What touches the workpiece in this jig is a tip on the rod of a small air cylinder. It clamps a 6 mm round polypropylene cap from above and must not mark it.
- Rod: M4 thread, 12 long, with a lock nut 2 high. Raised, the rod's end is 42 above the cap.
- Stroke: 40. The tip must reach the cap after 38, so that pressure is left to clamp.
- If no cap is loaded, the tip runs on for 2 mm into a channel 9 wide, centred on the rod.
- Clamping force: 31 N, at most 55 N, every few seconds.
- Clean, dry room. Ten needed a year, plus spares.

Acetal is softer than a metal tip, so it spares the cap, and it turns cleanly from bar. At ten a year a lathe is all it needs.

The face must sit 42 - 38 = 4 mm below the rod's end. With 8 mm of thread engaged, the tip is 12 long. The M4 thread is 9.1 deep, so the rod ends 1.1 mm short of its end and the lock nut can set the height. The hole ends flat, which leaves a 1.5 mm floor behind the face. A pointed drill hole would thin it.

A diameter of 8 covers the cap and still enters the 9 mm channel with 0.5 each side when no cap is there. The lower edge has a 0.8 chamfer as a lead-in, leaving a 6.4 flat. At 55 N the thread carries about 1 MPa in shear. The tip is tapped and parted off, then turned round for its pressing face.

The model, in build123d:

```python
"""Press tip."""

from build123d import *

UP = (0, 0, 1)
CUT = Mode.SUBTRACT
PITCH = {2: 0.4, 2.5: 0.45, 3: 0.5, 4: 0.7, 5: 0.8, 6: 1, 8: 1.25}
LEAD_IN = 0.3
ROD_D = 4
TIP_D, TIP_L, TIP_EDGE = 8, 12, 0.8
TIP_THREAD = 9.1


def facing(way, *points):
    """Work planes at these points that look the given way."""
    return Locations(*[Plane(point, z_dir=way) for point in points])


def rod(d, length, start=(0, 0, 0), way=UP, mode=Mode.ADD):
    with facing(way, start):
        Cylinder(d / 2, length, align=(Align.CENTER, Align.CENTER, Align.MIN), mode=mode)


def turned(*profile):
    """A solid of revolution about z through (diameter, z) points."""
    with BuildPart() as body:
        with BuildSketch(Plane.XZ):
            Polygon(*[(d / 2, z) for d, z in profile], align=None)
        revolve(axis=Axis.Z)
    return body.part


def tap_drill(d, pitch=None):
    return round(d - (pitch or PITCH[d]), 2 if d <= 3 else 1)


def blind_hole(d, depth, core, beyond, point=0.3):
    """A tapped or reamed hole, and under it what is left of the drill's hole and point."""
    floor = depth + beyond
    add(turned((0, 0), (d + 2 * LEAD_IN, 0), (d, -LEAD_IN), (d, -depth), (core, -depth), (core, -floor), (0, -floor - point * core)), mode=CUT)


def tapped(d, depth, **floor):
    blind_hole(d, depth, tap_drill(d), 2 * PITCH[d], **floor)


with BuildPart() as tip:
    rod(TIP_D, TIP_L)
    chamfer(tip.edges().filter_by(GeomType.CIRCLE).sort_by(Axis.Z)[0], TIP_EDGE)
    with facing(UP, (0, 0, TIP_L)):
        tapped(ROD_D, TIP_THREAD, point=0)  # flat-bottomed, to leave a floor of 1.5

result = tip.part
```
